Seal wanted between a robot base and its rear connector plate, to IP54. Datum: base centreline and floor. The plate covers y −108 to 108 and z 17 to 189, with 4 mm corners. The opening behind it runs from y −90 to 90 and z 36 to 170, with 10 mm corners. Eight M5 screws pass at y ±99 with z 27, 103 and 179, and at y −37 with z 27 and 179. A washer of 10 mm outside diameter round each screw holds the two faces exactly 1 mm apart. One face is milled iron, the other painted sheet. The plate comes off for service, so the seal must not stick or need much clamping. 400 a year.

With the gap fixed at 1 mm by the washers, the seal needs only to be soft and a little thicker. Closed-cell foam of 1.5 mm is squeezed by a third, which takes up paint and small waves without bowing the plate between its screws.

It is a single frame cut from sheet, with the outline of the plate and the opening of the base, so there are no joints at the corners. The rim is 18 to 19 mm wide.

The eight holes are 10 mm, the size of the washers, so the foam holds them in place while the plate is offered up. At least 4 mm of unbroken foam remains on each side of every washer.

CAD program (build123d, mm):

```python
"""Connector gasket, drawn flat: x is the base's y, y is the height above its floor, and z = 0 is the face on the base."""

from build123d import *

FOAM_T = 1.5
PORT_HALF = 90
PORT_Z = (36, 170)
PLATE_HALF = 108
PLATE_Z = (17, 189)
PLATE_SCREWS = [(y, z) for y in (-99, 99) for z in (27, 103, 179)] + [(-37, 27), (-37, 179)]


def upward(face):
    return face if face.normal_at().Z > 0 else -face


def outline(corners):
    """A face through corners (u, v); a third number rounds that corner."""
    with BuildSketch() as sketch:
        Polygon(*[c[:2] for c in corners], align=None)
        for u, v, r in [c for c in corners if len(c) == 3]:
            fillet(sketch.vertices().sort_by_distance((u, v, 0))[0], r)
    return upward(sketch.sketch.face())


def oblong(u0, u1, v0, v1, r=0):
    return outline([(u, v, r)[:3 if r else 2] for u, v in ((u0, v0), (u1, v0), (u1, v1), (u0, v1))])


STOP_D = 10  # ISO 7089 M5 washers lie in the foam gaskets, and the screws clamp through them


def plate_outline():
    return oblong(-PLATE_HALF, PLATE_HALF, *PLATE_Z, 4)


face = plate_outline()
t = FOAM_T
holes = [(STOP_D, PLATE_SCREWS)]
openings = [oblong(-PORT_HALF, PORT_HALF, *PORT_Z, 10)]

with BuildPart() as piece:
    with BuildSketch():
        add(face)
        for d, places in holes:
            with Locations(*places):
                Circle(d / 2, mode=Mode.SUBTRACT)
        for opening in openings:
            add(opening, mode=Mode.SUBTRACT)
    extrude(amount=t)

result = piece.part
```
